- One of two facing fingers on a subsea gripper; 120 a year.
- Datum: the gripper's centre plane, where the shut fingers meet, and the level of the two pivots.
- A lever 26 mm wide, with a rounded eye of 13 mm radius, carries the finger on a 16 mm pin, 37 mm from the centre plane. The pin is 45 mm long, with a 20 mm washer, 1.5 mm thick, screwed to each end.
- Two links, one outside each flank, hold a 12 mm bolt that crosses the finger 12 mm from the centre plane. They begin 24.2 mm from the middle, and their eyes have a radius of 11.7 mm.
- The finger moves parallel to itself and presses with up to 4.7 kN, possibly all at its tip.
- It must hold a 19 mm round bar crosswise, also when the bar's stem points straight out between the fingers, and flat objects at the tip.
- Works in seawater and knocks against steel structures.

At the pivots the finger is 48 mm wide, which clears the links, and slotted 26.4 mm for the lever. Above them it widens to 50 and ends 91 mm beyond the pivots.

A V-notch, centred 49 mm out and about 10 mm deep, faces its twin, so a 19 mm bar is held on four faces. A lengthwise groove 8 mm deep takes the stem. Seven shallow grooves across the tip hold flat objects.

The back slopes in to a rounded corner at the tip, 12 mm from the centre plane, which leaves 2.8 mm of metal behind the lengthwise groove at the very end. With the corner at 9.5 mm only 0.4 mm would be left, and knocks would bend or chip that edge.

Behind the face I leave only a 12 mm rib, which makes a T section. It is weakest at the notch: 5 mm of face and 20.4 mm of rib. With 4.7 kN at the very tip, 42 mm further out, the moment is 0.2 kNm and the rib's edge sees about 113 MPa.

Grade 2 titanium, at 275 MPa yield, carries that and needs no coating that knocks could break. The finger is milled from plate on four sides, with the washers sunk flush.

CAD program (CadQuery, mm):

```python
"""Jaw. In its place on the shut gripper: X = 0 is the centre plane, and the two pivots lie at Z = 93, with the tip toward +Z; the notch takes the bar of a 19 mm T-bar handle to ISO 13628-8, and the groove its stem."""

import cadquery as cq

LEFT, RIGHT = -1, 1
SIDES = (LEFT, RIGHT)

LEAD_IN = 0.5
OUTER_PIVOT = 37
INNER_PIVOT = 12
PIVOT_Z = 27
LINK = 66
HUB_R = 13.5
JAW_PIN_Z, GRIP_Z, TIP_Z = PIVOT_Z + LINK, 142, 184
GRIP_HALF = 24
GRIP_SLOT = 13.2
PIVOT_D = 16
LINK_BOLT = 12
PIVOT_WASHER = (20, 1.5)
# Corners (x, z) or (x, z, fillet radius)
JAW_OUTLINE = [(0.1, 79, 3), (OUTER_PIVOT + HUB_R, 79, HUB_R), (OUTER_PIVOT + HUB_R, 115), (12, TIP_Z, 2), (0.1, TIP_Z), (0.1, GRIP_Z + 11), (11.5, GRIP_Z, 3.4), (0.1, GRIP_Z - 11)]
JAW_PLAN = [(-25, 70), (25, 70), (25, GRIP_Z + 11), (16, TIP_Z + 1), (-16, TIP_Z + 1), (-25, GRIP_Z + 11)]
JAW_SHELF, JAW_SLOT_FLOOR, JAW_RIB, JAW_FACE, JAW_TEETH = (105, 115), JAW_PIN_Z + HUB_R, 6, 15, range(157, 182, 4)
STEM_GROOVE, STEM_DEPTH = 20, 8  # for the stem of a T-bar handle; the tip's back corner leaves 2.8 behind it

# Side outline, with its corners rounded, then trimmed to the plan
jaw = cq.Workplane("XZ").polyline([node[:2] for node in JAW_OUTLINE]).close().extrude(25, both=True)
for node in JAW_OUTLINE:
    if len(node) == 3:
        x, z, r = node
        jaw = jaw.edges(cq.selectors.NearestToPointSelector((x, 0, z))).fillet(r)
jaw = jaw.intersect(cq.Workplane("YZ", origin=(-5, 0, 0)).polyline(JAW_PLAN).close().extrude(65))

# Slot between the two cheeks
jaw = jaw.cut(
    cq.Workplane("YZ", origin=(-5, 0, 0))
    .moveTo(-GRIP_SLOT, 60)
    .rect(2 * GRIP_SLOT, JAW_SLOT_FLOOR - 60, centered=False)
    .extrude(65)
)

# Shelves on the cheeks, and the rib behind the face
for side in SIDES:
    shelf = (
        cq.Workplane("XZ", origin=(0, side * GRIP_HALF, 0))
        .moveTo(-5, 60)
        .rect(65, JAW_SHELF[0] - 60, centered=False)
        .extrude(-side * (30 - GRIP_HALF))
    )
    pocket = (
        cq.Workplane("XZ", origin=(0, side * JAW_RIB, 0))
        .moveTo(JAW_FACE, JAW_SHELF[1])
        .rect(80 - JAW_FACE, 200 - JAW_SHELF[1], centered=False)
        .extrude(-side * (30 - JAW_RIB))
        .edges("|Y")
        .fillet(5)
    )
    jaw = jaw.cut(shelf).cut(pocket)

# Teeth
jaw = jaw.cut(cq.Workplane("YZ").pushPoints([(0, z) for z in JAW_TEETH]).rect(60, 1.8).extrude(0.7))

# For a lever's pin, and the sunk washers that hold it at both ends; and for the link's bolt
jaw = jaw.cut(
    cq.Workplane("XZ")
    .moveTo(OUTER_PIVOT, JAW_PIN_Z)
    .circle(PIVOT_D / 2)
    .moveTo(INNER_PIVOT, JAW_PIN_Z)
    .circle(LINK_BOLT / 2)
    .extrude(GRIP_HALF, both=True)
)
for side in SIDES:
    jaw = jaw.cut(
        cq.Workplane("XZ", origin=(OUTER_PIVOT, side * GRIP_HALF, JAW_PIN_Z))
        .circle((PIVOT_WASHER[0] + 0.5) / 2)
        .extrude(side * PIVOT_WASHER[1])
    )

# Lead-ins at the outer mouths of both holes
jaw = (
    jaw.edges("%CIRCLE")
    .filter(lambda e: abs(e.Center().y) > 20 and round(e.radius(), 3) in (PIVOT_D / 2, LINK_BOLT / 2))
    .chamfer(LEAD_IN)
)

# Groove for the stem
jaw = jaw.cut(
    cq.Workplane("XY", origin=(STEM_DEPTH - STEM_GROOVE / 2, 0, GRIP_Z))
    .circle(STEM_GROOVE / 2)
    .extrude(TIP_Z - GRIP_Z)
)

result = jaw
```
